- Closes the hub of a pool cleaner's wheel over the axle screw, so that grit stays out and the wheel looks finished.
- Must push in by hand and come out again with a small blade, many times.
- Datum: the flat ledge in the ABS wheel's face, with depths going inward.
- From the ledge a round pocket of 25 mm diameter goes in, nearly straight for 7.5 mm and then slowly narrowing.
- Outward of the ledge lies a recess of at least 34.6 mm diameter, about 2.5 mm deep at its edge.
- The axle screw and its washer stay within 6 mm of the axis, and at least 6 mm below the ledge.
- At 3.5 m depth the water presses with 0.34 bar.
- 80,000 a year.

A hard plug would need snap fingers and close tolerances. A soft one can simply be larger than its hole, so I mould it in TPE.

Its hollow skirt is 25.9 mm across in a 25 mm pocket, and a barb near the end stands out to 26.4 mm. Below the barb the skirt tapers to 24 mm, which starts it in the hole. It ends 7 mm deep, clear of the screw, and its 21 mm inside leaves room round the washer.

The head is 33 mm across, so a gap of 0.8 mm remains all round for a blade. It rests on the ledge, which takes the water's push of about 17 N. The top is domed to 3.4 mm, and the underside is hollowed so that the middle is 2.2 mm thick.

The mould parts under the head. The barb needs no slide, since the soft skirt strips off its core and out of the cavity.

The model, in CadQuery:

```python
"""Hub plug."""

import math

import cadquery as cq

PLUG_GRIP = 0.45
PLUG_R = 16.5
PLUG_SKIRT_R = 12.5

# domed top: the arc is level at the axis and falls to the rim
DOME_TOP = 3.4
RIM_R = PLUG_R - 0.1
RIM_Z = 1.5
DOME_DROP = DOME_TOP - RIM_Z
DOME_R = (RIM_R**2 + DOME_DROP**2) / (2 * DOME_DROP)
half_angle = math.asin(RIM_R / DOME_R) / 2
dome_mid = (
    DOME_R * math.sin(half_angle),
    DOME_TOP - DOME_R * (1 - math.cos(half_angle)),
)

plug = (
    cq.Workplane("XZ")
    .polyline([
        (0, 1.2),
        (PLUG_SKIRT_R - 2, 0.4),
        (PLUG_SKIRT_R - 1.7, -7),
        (PLUG_SKIRT_R - 0.5, -7),
        (PLUG_SKIRT_R + PLUG_GRIP + 0.25, -4.5),
        (PLUG_SKIRT_R + PLUG_GRIP - 0.05, -4.5),
        (PLUG_SKIRT_R + PLUG_GRIP, 0),
        (PLUG_R, 0),
        (RIM_R, RIM_Z),
    ])
    .threePointArc(dome_mid, (0, DOME_TOP))
    .close()
    .revolve(360, (0, 0), (0, 1))
)

result = plug
```
